A safety pawl inside a switch's end wall needs something for its spring to push against and something to end its swing both ways; this part gives it both. The pawl is 3 mm thick, lies 3.15 to 6.15 mm off the wall and rocks on a pivot that serves as datum. Its spring, 6 mm outside and 4.6 mm inside, runs along a line 15 mm below the pivot, rising 20 degrees to the rear, and pushes with 11 N; its fixed end is 14 mm forward of the pivot along that line. With the cover shut, the pawl's own finger inside the coil ends 7.1 mm forward, and it may move 5 degrees further. With the cover open the pawl's rear edge must stop 16 mm rearward. A 3 mm plate covers the wall within 8 mm of the pivot; indoors, 2,000 a year.

Both stops and the spring's end lie on one line, with the moving pawl between them. A single strip on edge can bridge the pawl and hold all three, so their spacing comes from one laser cut. I use 1.5 mm S355 with one fold, welded to the wall and coated with it.

- **Foot:** a 14 mm wide flange lies on the wall behind the pawl, clear of the plate round the pivot.
- **Bridge:** a bar 7 mm deep passes 2.3 mm over the pawl and 0.8 mm over the spring. The spring bends it with only 11 × 7.3 / (1.5 × 7² / 6) = 6.6 MPa.
- **Front arm:** it comes down to the wall and takes the spring's end coil on its edge. A finger 5.5 mm long and 3 mm wide enters the coil and keeps it in place. The pawl's finger meets it after the extra 5 degrees.
- **Rear edge:** the upright above the foot begins 16 mm behind the pivot and stops the raised pawl.

The model, in OpenSCAD:

```openscad
// Pawl seat. The pawl's pivot is at x = -14.3, y = 0, and the wall's face at z = 0.
// x points down from the pivot, square to the spring; y runs rearward along the spring; z points off the wall.
// The strip's middle, x = 0, is 0.7 nearer to the pivot than the spring's axis: the pawl's finger lands there after its extra 5 degrees.

$fn = 96;

T = 1.5;
PLATE = 3;
FLANGE = 14;  // spot-welded laps
SHOULDER = 3.3;
PAWL_H = PLATE + SHOULDER / 2;
SPRING_BASE = -14;
LEVER_BACK = 16;
NIB = 5.5;

level = PAWL_H;

low = level - PLATE / 2;
high = level + PLATE / 2;
top = level + 10.8;

function arc(c, r, from, to, n = $fn / 4) =
    [for (i = [0:n]) let (a = from + (to - from) * i / n) c + r * [cos(a), sin(a)]];

// A rectangle with its corners rounded.
module outline(x0, x1, y0, y1, r) {
    offset(r = r) offset(delta = -r)
        translate([x0, y0]) square([x1 - x0, y1 - y0]);
}

// The section of a sheet bent up from a foot, with an inside radius of t.
module bent(length, height, t) {
    c = [1.5 * t, 2 * t];
    polygon(concat(
        [[length, 0], [length, t]],
        arc(c, t, 270, 180),
        [[t / 2, height], [-t / 2, height]],
        arc(c, 2 * t, 180, 270)
    ));
}

union() {
    translate([0, LEVER_BACK + FLANGE, 0])
        rotate([90, 0, 0])
            linear_extrude(FLANGE)
                bent(16, top, T);

    rotate([90, 0, 90])
        linear_extrude(T, center = true) {
            outline(SPRING_BASE - 6, LEVER_BACK + 2, top - 7, top, 0.8);
            outline(SPRING_BASE - 6, SPRING_BASE, 0, top, 0.8);
            outline(SPRING_BASE - 2, SPRING_BASE + NIB, low, high, 0.8);
        }
}
```
